Design the base of the swing arm for a robot vacuum cleaner's left drive wheel. Datum: wheel axis; x rearward, y up, z outward from the motor's mounting face.

It carries:
- the axle's inner bush, 9 × 4, z −5.5 to −1.5; the wheel leaves 15 mm diameter round it, down to z −6. The wheel is 66 mm in diameter, starts at z −1 and is hollow between diameters 19 and 51, down to z −14.8
- the motor at (46, −4): boss 6.4, two M2.5 screws 17 apart along 108°
- 2 mm gear pins at (31.8, −8.7) and (20.4, 1.1); their gears start at z 2.6 and 6
- a 4 mm pivot pin at (59, 12), which the gear cover guides too, in a 4.15 bore from z 2 to 9
- a spring at (59, 27), z 6.2, pulling 50 N forward
- a 2 mm thick lever, centred on z −19.4, whose 5.2 slot slides on a post at (34.2, 16.7) with up to 30 N.

The gear cover's 2.2 thread-forming screws stand at (−13.8, ±16.5), (46, −21.6) and on the post's axis. Its wall, 1.7 thick, runs round the outline that encloses circles of radius 17, 13 and 11.5 about the wheel axis, the pin at (31.8, −8.7) and the motor. The wheel carries 21 N. Expect dust and hair. 100,000 a year.

Two gear pins, a bush, a pivot and a loaded post must keep their distances in one thin part. I die-cast it in zinc, which forms all the bosses and holes at once and is stiff at 2 mm.

The post decides the material. Its lever pushes 19.4 mm from the plate, which takes 30 × 19.4 = 580 N mm. The post's root stands on a 2 mm pad and sees 30 × 17.4 = 520 N mm, or about 31 MPa at 5.6 mm diameter. A sharp corner would multiply that; a 1 mm radius raises it by about half, to 46 MPa, where a 5.2 mm root would reach 58. The post bears that in zinc, which stands about 50 MPa under repeated load; for a plastic it is high. Draft thins the post to 4.8 mm at the lever, so the slot runs free.

The plate under the post needs more than a screw ear. An ear 8.4 mm wide and 2 mm thick would take the moment at 580 / (8.4 × 2² / 6) = 104 MPa, twice what zinc stands. So the plate is filled in between motor, pivot and post, and the pad on its inner face makes it 4 mm thick there: even over 8.4 mm that gives 26 MPa. The pad stops 1 mm from the tyre and 0.8 mm from the 24.4 mm motor. By then the moment has spread over some 20 mm of the 2 mm plate, at about 44 MPa.

The gear pins press into 1.98 mm bores, 2.4 and 5.8 mm long; their bosses end 0.2 mm short of the gears. The pivot's boss reaches inward to z −10.2. Its bore tapers from 4.42 to 4.16 mm, so it guides the pin at the inner end only; the cover's bore guides it at the other, which gives the pin about 19 mm of length against tilting. The spring pulls on a 5 mm post, and a 1.8 mm rib on the inner face stiffens the lever between it and the pivot. The bush sits in a 13 mm housing, inside the wheel's recess. The cover's screws cut into cast 1.9 mm holes.

CAD program (build123d, mm):

```python
"""Left gear plate. Inner half of the swing arm: it carries the motor, the gear pins, the pivot and the climbing aid's post."""

import math
from build123d import *

DRAFT = 0.6
PLAY = 0.2
LEAD_IN = 0.3
GRIP = 0.04
SMALL_PILOT = 1.75
SMALL_BOSS = 4.6
SIDES = (1, -1)  # left, right
ARM_MOTOR = (46, -4)
ARM_PIVOT = (59, 12)
ARM_HOOK = (59, 27)
FINE = 0.5
COARSE = 0.8
PINION_TEETH = 12
CLUSTER_TEETH = 48
OUTPUT_TEETH = 39
GEAR_PIN = 2
PLATE_T = 2
CASE_T = 1.7
GEAR_PLANES = (2.6, 6, 10.3)
SEAT_D = 7
BUSH = (6, 9, 4)
PIVOT_D = 4
AID_POST_R = 38
AID_POST_ANGLE = 26
AID_Z = -19.4
PAD_T = 2  # thickens the plate under the climbing aid's post
TYRE_R = 33
WHEEL_GAP = 1
CAN_D = 24.4  # the motor
HOOK_D = 5
CAN_SCREWS = 17


def polar(r, angle, centre=(0, 0)):
    return centre[0] + r * math.cos(math.radians(angle)), centre[1] + r * math.sin(math.radians(angle))


def bearing(a, b):
    return math.degrees(math.atan2(b[1] - a[1], b[0] - a[0]))


def outline(*corners):
    """A sketch through corners (x, y) or (x, y, radius)."""
    with BuildSketch() as sketch:
        Polygon(*[c[:2] for c in corners], align=None)
        for r in sorted({c[2] for c in corners if c[2:] and c[2]}):
            fillet([v for v in sketch.vertices() if any(c[2:] == (r,) and math.dist(c[:2], (v.X, v.Y)) < 1e-6 for c in corners)], r)
    return sketch.sketch


def discs(d, spots=((0, 0),)):
    with BuildSketch() as sketch, Locations(*spots):
        Circle(d / 2)
    return sketch.sketch


def hull(*circles):
    """The sketch that a band drawn round circles (centre, radius) encloses; they are listed anticlockwise."""
    pairs = list(zip(circles, circles[1:] + circles[:1]))
    normals = [bearing(a, b) - math.degrees(math.acos((ra - rb) / math.dist(a, b))) for (a, ra), (b, rb) in pairs]
    with BuildSketch() as sketch:
        with BuildLine():
            for ((a, ra), (b, rb)), into, out in zip(pairs, normals[-1:] + normals, normals):
                ThreePointArc(polar(ra, into, a), polar(ra, into + (out - into) % 360 / 2, a), polar(ra, out, a))
                Line(polar(ra, out, a), polar(rb, out, b))
        make_face()
    return sketch.sketch


def lugs(spots, centres, d=SMALL_BOSS + 0.6):
    """Screw lugs, each reaching toward a centre."""
    return [hull((spot, d / 2), (polar(5, bearing(spot, centre), spot), d / 2 + 0.9)) for spot, centre in zip(spots, centres)]


def prism(sketches, z0, z1, slope=DRAFT, on=Plane.XY):
    """Sketches extruded from z0 to z1; they narrow on the way by the draft, or widen if it is negative."""
    base, way, solids = on.offset(z0), on.z_dir * (z1 - z0), []
    for sketch in sketches if isinstance(sketches, list) else [sketches]:
        for face in sketch.faces():
            solid = Solid.extrude(face.moved(base.location), way)
            sides = [f for f in solid.faces() if abs(f.normal_at().dot(on.z_dir)) < 0.5]
            solids.append(solid.draft(sides, Plane(base.origin, z_dir=way), slope) if slope else solid)
    return solids


def pad(sketches, z0, z1, slope=DRAFT, on=Plane.XY):
    add(prism(sketches, z0, z1, slope, on))


def pocket(sketches, z0, z1, slope=DRAFT, on=Plane.XY):
    add(prism(sketches, z0, z1, slope, on), mode=Mode.SUBTRACT)


def turned(*profile):
    """A profile (r, z) or (r, z, corner radius) revolved about z."""
    return Solid.revolve(outline(*profile).face().moved(Plane.XZ.location), 360, Axis.Z)


def cores(spots, d, z0, z1, lead=LEAD_IN, on=Plane.XY, deep=8.5):
    """Holes that open at z0, with a lead-in chamfer; deep ones have draft."""
    taper = abs(z1 - z0) * math.tan(math.radians(DRAFT)) * (abs(z1 - z0) > deep)
    tool = turned((0, z0), (d / 2 + lead, z0), (d / 2, z0 + math.copysign(lead, z1 - z0)), (d / 2 - taper, z1), (0, z1))
    return [tool.moved(on.location * Pos(*spot)) for spot in spots]


def bore(*sizes, **more):
    add(cores(*sizes, **more), mode=Mode.SUBTRACT)


FINE_SPAN = FINE * (PINION_TEETH + CLUSTER_TEETH) / 2
SECOND_AXIS = polar(COARSE * (PINION_TEETH + OUTPUT_TEETH) / 2, 3)
FIRST_AXIS = polar(FINE_SPAN, bearing(SECOND_AXIS, ARM_MOTOR) - math.degrees(math.acos(math.dist(SECOND_AXIS, ARM_MOTOR) / 2 / FINE_SPAN)), SECOND_AXIS)
AID_POST = polar(AID_POST_R, AID_POST_ANGLE)
CAN_TURN = bearing(FIRST_AXIS, ARM_MOTOR) + 90
ARM_CAN_SCREWS = [polar(s * CAN_SCREWS / 2, CAN_TURN, ARM_MOTOR) for s in SIDES]
ARM_SCREWS = [polar(21.5, 130), polar(21.5, 230), (46, -21.6), AID_POST]
OUTPUT_ROOM, CLUSTER_ROOM, MOTOR_ROOM = 17, 13, 11.5
BUSH_MOUTH = -5.5
PIN_BORE = GEAR_PIN - 0.02
PIN_SEATS = [(FIRST_AXIS, GEAR_PLANES[0] - PLAY), (SECOND_AXIS, GEAR_PLANES[1] - PLAY)]


def arm_outline(grow):
    return hull(((0, 0), OUTPUT_ROOM + grow), (FIRST_AXIS, CLUSTER_ROOM + grow), (ARM_MOTOR, MOTOR_ROOM + grow))


def arm_ears():
    return lugs(ARM_SCREWS, [(0, 0), (0, 0), ARM_MOTOR, SECOND_AXIS], 6.4)


side = 1

with BuildPart() as part:
    web = hull((ARM_MOTOR, 9), (ARM_PIVOT, 6), (AID_POST, 4.5))  # spreads the post's moment
    pad(arm_outline(CASE_T) + arm_ears() + web + hull((ARM_PIVOT, 5.5), (ARM_HOOK, 4.2)), 0, PLATE_T, 0)
    pad(web, 0, -PAD_T)
    pocket([discs(2 * (TYRE_R + WHEEL_GAP)), discs(CAN_D + 1.6, [ARM_MOTOR])], -PAD_T, 0)  # the pad clears wheel and motor
    pad([discs(4.4, [FIRST_AXIS]), discs(13)], PLATE_T, GEAR_PLANES[0] - PLAY, 0)
    pad(discs(4.2, [SECOND_AXIS]), PLATE_T, GEAR_PLANES[1] - PLAY, 1)
    pad(discs(HOOK_D, [ARM_HOOK]), PLATE_T, 9)
    pad(hull((ARM_PIVOT, 3.6), (ARM_HOOK, 3.6)), 0, -1.8, 1.5)  # stiffens the spring's lever
    pad([discs(13), discs(SMALL_BOSS + 0.4, ARM_SCREWS[:3])], 0, BUSH_MOUTH, 1.5)
    pad(discs(8.4, [ARM_PIVOT]), 0, -10.2)
    add(turned((0, 0), (3.9, 0), (3.9, -PAD_T), (2.8, -PAD_T, 1), (2.35, AID_Z - 2.5), (0, AID_Z - 2.5)).moved(Pos(*AID_POST)))  # the post, with a radius at its root
    bore([(0, 0)], BUSH[1] - GRIP, BUSH_MOUTH, BUSH_MOUTH + BUSH[2])
    pocket([discs(SEAT_D + 0.6), discs(6.6, [ARM_MOTOR]), discs(2.8, ARM_CAN_SCREWS)], -2, 3, 1)
    for spot, top in PIN_SEATS:
        bore([spot], PIN_BORE, top, 0)
    bore([ARM_PIVOT], PIVOT_D + 0.42, PLATE_T, -10.2)
    bore(ARM_SCREWS[:3], SMALL_PILOT + 0.15, PLATE_T, BUSH_MOUTH, deep=0)
    bore(ARM_SCREWS[3:], SMALL_PILOT + 0.15, PLATE_T, -6.5, deep=0)
    if side < 0:
        mirror(about=Plane.XZ, mode=Mode.REPLACE)

result = part.part
```
